Upper half of a football-patterned ball that guards a toy quadcopter's propellers against walls and ceilings while letting air through. Millimetres from the ball's centre, z up, azimuth 0 at a high point of the joint.
- Joint with the lower half: a zigzag with level runs at z +9.2 (azimuths 72k) and z -9.2 (36 + 72k), joined by diagonals.
- Ten 1.2 x 3.5 tapping screws come from below at radius 59.2, one in each run; their heads seat 1.8 below the joint.
- On high runs the lower half has sockets 2.6 dia x 1 deep.
- On low runs this half and the lower one clamp the body's strut eyes: 4.5 dia about radius 58.9, 2 high, centred on the joint's height, hole 2.6 at radius 59.2.
- Propeller tips sweep radius 56.5 at about z 5.
- Outside limits: radius 70, z 74.
- Load: 14 N down on the top.
- The maker's moulds have no slides.
- 200,000 a year.

A guard that is hit on every flight has to be tough and light, so it is an open lattice in PA6, moulded in one straight pull. The ball's radius is 62.6 mm, which leaves the blade tips about 4 mm from the ribs. The ribs are 1.1 mm thick and gain 0.15 mm toward the top, where a knock bends them most. Every window has rounded corners, and near the joint the windows widen away from it or run parallel to the pull.

The crown has a pentagonal opening, 15.2 mm from the axis to its sides, and five narrow windows round it. The opening also leaves room for a central sprue that feeds its five sides.

Ten lugs, 2.1 mm high, flare into the joint's rib. A 0.8 mm spigot below each one enters a socket or the lower half of a strut's eye. It locates the joint and gives the screw 2.5 mm of thread instead of 1.7. On the low runs the lugs are cut back by 1 mm to take half the eye.

The spigots end 0.2 mm short of the lower half. At 1 mm they would give the screw 0.2 mm more thread but have no clearance at their tips: a moulding 0.1 mm off could stand on them and leave a strut's eye loose.

CAD program (CadQuery, mm):

```python
"""Upper cage."""

import math
import cadquery as cq

BALL_R = 62.6
RIB_T = 1.1
RIB_SWELL = 0.15  # the ribs thicken inward by this toward each pole, where knocks bend them most
CELLS = 5
SECTOR = 360 / CELLS
SEAM_Z = 9.2  # the seam runs this far above and below the centre
SEAM_SLANT = 0.56  # sideways per height, on its diagonals
SEAM_GAP = 0.12  # each half stands back from a diagonal
SEAM_CORNER = 2.4
BELT_DRAFT = 0.6  # between the seam's runs the ball is a slight cone
LUG_AT = 59.2
LUG_R = 2.05
UPPER_RIM = 2.1
LUG_ROOT = (61.2, 3.8)  # from the axis, half width
SPIGOT_D, SPIGOT_H = 2.4, 0.8  # under each upper lug: it locates the lower half or a strut's eye, lengthens the thread, and ends 0.2 short of the lower half
CROWN_R = 62.9
CROWN_TOP = 60.8
CROWN_NECK = [(42, BALL_R), (48, 62.45), (53, 61.85), (55.5, 61.8), (58.5, 62.4), (62, 62.85), (65, CROWN_R)]  # latitude, radius
CROWN_OPENING = 15.2  # to the pentagon's sides
CROWN_SLOT = (18.1, 27.9)  # narrow windows: straight inner side, round outer side
CROWN_SPOKE = 2.6
PENTAGON_SILL, PENTAGON = (11.3, 4), [(21.1, 32.3, 4), (0, 45.5, 3)]
HEXAGON_SILL, HEXAGON = (12.9, 3), [(20.3, 8.3, 6), (20.8, 17.6, 8), (13.3, 30.8, 3.5)]
TOP_HEXAGON, TOP_HEXAGON_EYE = [(12.8, 33.1, 3), (34, 47.3, 3), (34.2, 52.2, 2.4)], -15
PILOT_D = 0.95
FIT = 0.1  # a moulding's tolerance
PLAY = 2 * FIT  # where two mouldings nest
RING_H = 2
EYE_D = 4.5
EYE_AT = 58.9
BED_END = 59.6  # the lugs are halved for the eye out to here


def polar(radius, angle):
    return radius * math.cos(math.radians(angle)), radius * math.sin(math.radians(angle))


def lean(height, angle):
    return height * math.tan(math.radians(angle))


def rounded(points, radii):
    """A closed polygon with a radius for each corner, 0 for a sharp one."""
    face = cq.Face.makeFromWires(cq.Wire.makePolygon(points, close=True))
    for point, radius in zip(points, radii):
        if radius:
            corner = min(face.Vertices(), key=lambda v: (v.Center() - point).Length)
            face = face.fillet2D(radius, [corner])
    return face.outerWire()


def ring(part, azimuth=0):
    """A copy of the part in each sector."""
    return [part.rotate((0, 0, 0), (0, 0, 1), azimuth + SECTOR * k) for k in range(CELLS)]


def ball_radius(z, inset=0):
    """Distance of the ball's skin from the axis at height z."""
    return math.sqrt((BALL_R - inset) ** 2 - max(z, SEAM_Z) ** 2) + lean(max(SEAM_Z - z, 0), BELT_DRAFT)


def dome(inset=0):
    """The solid under the outer skin, or under the inner one."""
    foot, top = -SEAM_Z - 2, CROWN_TOP - 0.4 * inset
    belt = (ball_radius(SEAM_Z, inset), SEAM_Z)
    rim = (math.sqrt((CROWN_R - inset) ** 2 - top ** 2), top)
    neck = [polar(radius - inset, latitude) for latitude, radius in CROWN_NECK]
    return (
        cq.Workplane("XZ", origin=(0, 0, -RIB_SWELL if inset else 0))
        .moveTo(0, top)
        .lineTo(0, foot)
        .lineTo(ball_radius(foot, inset), foot)
        .lineTo(*belt)
        .threePointArc(polar(BALL_R - inset, 25), neck[0])
        .spline(neck[1:], tangents=[polar(1, CROWN_NECK[k][0] + 90) for k in (0, -1)], includeCurrent=True)
        .threePointArc(polar(CROWN_R - inset, 70), rim)
        .close()
        .revolve(360, (0, 0), (0, 1))
    )


def window(eye_z, side):
    """One window about +x: a rounded polygon whose walls point to the axis at eye_z."""
    eye = cq.Vector(0, 0, eye_z)
    corners = side + [(-azimuth, z, radius) for azimuth, z, radius in reversed(side) if azimuth]
    rays = [cq.Vector(*polar(ball_radius(z), azimuth), z) - eye for azimuth, z, _ in corners]
    middle = sum(rays, cq.Vector(0, 0, 0)) * (1 / len(rays))
    outlines = []
    for share in (0.75, 1.2):
        points = [eye + ray * (share * middle.dot(middle) / middle.dot(ray)) for ray in rays]
        outlines.append(rounded(points, [radius * share for _, _, radius in corners]))
    return cq.Workplane(obj=cq.Solid.makeLoft(outlines, True))


def seam_notch(reach=70):
    """What lies under the zigzag seam in one sector about +x."""
    outlines = []
    for x in (45, reach):
        middle, edge = lean(x, SECTOR / 4) + SEAM_GAP, lean(x, SECTOR / 2 + 1)
        side = [(edge, -SEAM_Z - 4), (edge, -SEAM_Z), (middle + SEAM_SLANT * SEAM_Z, -SEAM_Z), (middle - SEAM_SLANT * SEAM_Z, SEAM_Z)]
        points = [cq.Vector(x, y, z) for y, z in side + [(-y, z) for y, z in reversed(side)]]
        outlines.append(rounded(points, [0, 0] + 4 * [SEAM_CORNER] + [0, 0]))
    return cq.Workplane(obj=cq.Solid.makeLoft(outlines, True))


def lug_outline():
    """A rounded tongue that flares into the rib."""
    root, half = LUG_ROOT
    flank = math.degrees(math.atan2(half, root - LUG_AT) + math.acos(LUG_R / math.hypot(half, root - LUG_AT)))
    x, y = polar(LUG_R, flank)
    return (
        cq.Workplane("XY")
        .moveTo(LUG_AT + x, y)
        .lineTo(root, half)
        .lineTo(root, -half)
        .lineTo(LUG_AT + x, -y)
        .threePointArc((LUG_AT - LUG_R, 0), (LUG_AT + x, y))
        .close()
    )


def cage_windows(rim):
    """Each kind of window: azimuth of its middle, the height on the axis that its walls point to, corners."""
    high, low = SEAM_Z + rim, rim - SEAM_Z
    return [(0, high, [(PENTAGON_SILL[0], high, PENTAGON_SILL[1]), *PENTAGON]),
            (SECTOR / 2, low, [(HEXAGON_SILL[0], low, HEXAGON_SILL[1]), *HEXAGON]),
            (SECTOR / 2, TOP_HEXAGON_EYE, TOP_HEXAGON)]


def lattice(rim):
    """The ribs."""
    half = dome().cut(dome(RIB_T))
    for notch in ring(seam_notch()):
        half = half.cut(notch)
    for azimuth, eye_z, side in cage_windows(rim):
        for cutter in ring(window(eye_z, side), azimuth):
            half = half.cut(cutter)
    return half


def eye_bed():
    """What is left free for a strut's eye, about +x with the seam's run at z = 0."""
    end = cq.Workplane("XY").box(2 * LUG_R, 3 * LUG_R, RING_H).translate((BED_END - LUG_R, 0, 0))
    return cq.Workplane("XY").cylinder(RING_H, (EYE_D + PLAY) / 2).translate((EYE_AT, 0, 0)).union(end)


def upper_lug(high):
    """A lug with a spigot and a pilot hole; on the low ones the spigot goes through a strut's eye."""
    lug = lug_outline().extrude(UPPER_RIM)
    if not high:
        lug = lug.cut(eye_bed()).union(
            cq.Workplane("XY", origin=(LUG_AT, 0, 0)).circle(SPIGOT_D / 2).extrude(RING_H / 2)
        )
    spigot = cq.Solid.makeCone((SPIGOT_D - PLAY) / 2, SPIGOT_D / 2, SPIGOT_H, cq.Vector(LUG_AT, 0, -SPIGOT_H))
    return (
        lug.union(cq.Workplane(obj=spigot))
        .faces(">Z")
        .workplane(origin=(LUG_AT, 0, UPPER_RIM))
        .cskHole(PILOT_D, PILOT_D + 0.4, 90, UPPER_RIM + SPIGOT_H + 0.5)
    )


def crown_openings():
    """The pentagon and the five narrow windows, cut from above."""
    inner, outer = CROWN_SLOT
    apex = CROWN_SPOKE / 2 / math.sin(math.radians(SECTOR / 2))
    half = lean(inner - apex, SECTOR / 2)
    x, y = polar(outer, SECTOR / 2 - math.degrees(math.asin(CROWN_SPOKE / 2 / outer)))
    above = cq.Workplane("XY", origin=(0, 0, CROWN_TOP + 1))
    slot = (
        above.moveTo(inner, -half)
        .lineTo(x, -y)
        .threePointArc((outer, 0), (x, y))
        .lineTo(inner, half)
        .close()
        .extrude(-10)
        .edges("|Z")
        .fillet(2)
    )
    pentagon = (
        cq.Workplane("XY", origin=(0, 0, CROWN_TOP + 1))
        .polygon(CELLS, 2 * CROWN_OPENING / math.cos(math.pi / CELLS))
        .extrude(-10)
        .edges("|Z")
        .fillet(2)
    )
    return [pentagon, *ring(slot, SECTOR / 2)]


cage = lattice(UPPER_RIM)
for opening in crown_openings():
    cage = cage.cut(opening)
for bed in ring(eye_bed().translate((0, 0, -SEAM_Z)), SECTOR / 2):
    cage = cage.cut(bed)
high_lugs = ring(upper_lug(True).translate((0, 0, SEAM_Z)))
low_lugs = ring(upper_lug(False).translate((0, 0, -SEAM_Z)), SECTOR / 2)
for lug in high_lugs + low_lugs:
    cage = cage.union(lug)

result = cage
```
